- Task: hold the roller under the tail of a 0.8 kg toy car and let it swing freely through full turns.
- Datum: the swivel axis at the underside of the frame. The floor lies 22.5 mm below.
- From the frame comes a 4 mm steel pin that turns in a bored block 15 mm high and ends 6.7 mm below the frame's underside. The pin must be fixed in the fork; a collar above the block holds it up.
- The roller is 15 mm in diameter and 8 mm wide, with a 4.2 mm bore. It turns on a steel pin, 4 mm in diameter and 14 mm long, which must also be fixed in the fork.
- Nothing else stands within 40 mm of the swivel axis below the frame.
- Load: 58 N upward at the roller when someone leans on the car.
- Smooth indoor floors, some dust. 10,000 a year.

The roller must follow whichever way the car turns, so its axis trails the swivel by 10 mm. That offset turns 58 N into 580 N mm at the upright pin. Gripped over 6.5 mm of depth, the pin presses on the bore with about 6 x 580 / (4 x 6.5²) = 21 N/mm², which acetal bears.

Both pins are pressed into bores 0.09 mm under size; the roller turns on its own pin. The 8.6 mm gap leaves 0.3 mm on each side of the roller, and the bridge clears its top by 0.8 mm. Two 2.5 mm cheeks make the fork 13.6 mm wide, just within the length of the pin.

A round hub rubs against the frame, where acetal runs dry. The gap is drafted and opens downward. Injection moulding with side slides forms the cheeks and their eyes.

CAD program (FreeCAD, mm):

```python
"""Castor fork. Hangs from its pivot at z = 0, which lies 0.2 mm below the underside of the frame, and trails toward +y."""

import FreeCAD as App
import Part
from FreeCAD import Vector

GRID = 15
HALF = GRID / 2
PRESS = 0.09
AXLE_D = 4
TYRE_R = 30
RIDE = TYRE_R - HALF
TRAIL, ROLLER_R, ROLLER_W, FORK_CHEEK, FORK_TOP = 10, 7.5, 8, 2.5, 6.5  # castor
FORK_PLAY = 0.2
FORK_DROP = RIDE - ROLLER_R - FORK_PLAY
FORK_GAP = ROLLER_W + 0.6


def prism(points, direction):
    """A closed polygon, extruded."""
    return Part.Face(Part.makePolygon(points + points[:1])).extrude(direction)


def cheek_gap(width, top):
    """The drafted room between two cheeks, open downward."""
    y = -2 * GRID
    points = [
        Vector(-width / 2 - 0.3, y, top - 20),
        Vector(width / 2 + 0.3, y, top - 20),
        Vector(width / 2, y, top),
        Vector(-width / 2, y, top),
    ]
    return prism(points, Vector(0, 4 * GRID, 0))


def fork_gap():
    return cheek_gap(FORK_GAP, -FORK_TOP)


side = FORK_GAP / 2 + FORK_CHEEK
points = [
    Vector(-side, -4.5, -FORK_TOP),
    Vector(-side, TRAIL - 3, -FORK_DROP - 2.9),
    Vector(-side, TRAIL + 4.2, -FORK_DROP),
    Vector(-side, TRAIL + 2, -4),
    Vector(-side, -4.2, -4),
]
axle = Vector(-side, TRAIL, -FORK_DROP)

fork = prism(points, Vector(2 * side, 0, 0))
fork = fork.fuse(Part.makeCylinder(4.2, 2 * side, axle, Vector(1, 0, 0))).removeSplitter()
fork = fork.cut(Part.makeCylinder((AXLE_D - PRESS) / 2, 2 * side, axle, Vector(1, 0, 0)))
fork = fork.cut(fork_gap())
fork = fork.fuse(Part.makeCone(4, 3.8, 4, Vector(0, 0, -4)))
fork = fork.cut(Part.makeCylinder((AXLE_D - PRESS) / 2, FORK_TOP, Vector(0, 0, -FORK_TOP)))

result = fork.removeSplitter()
Part.show(result)
```
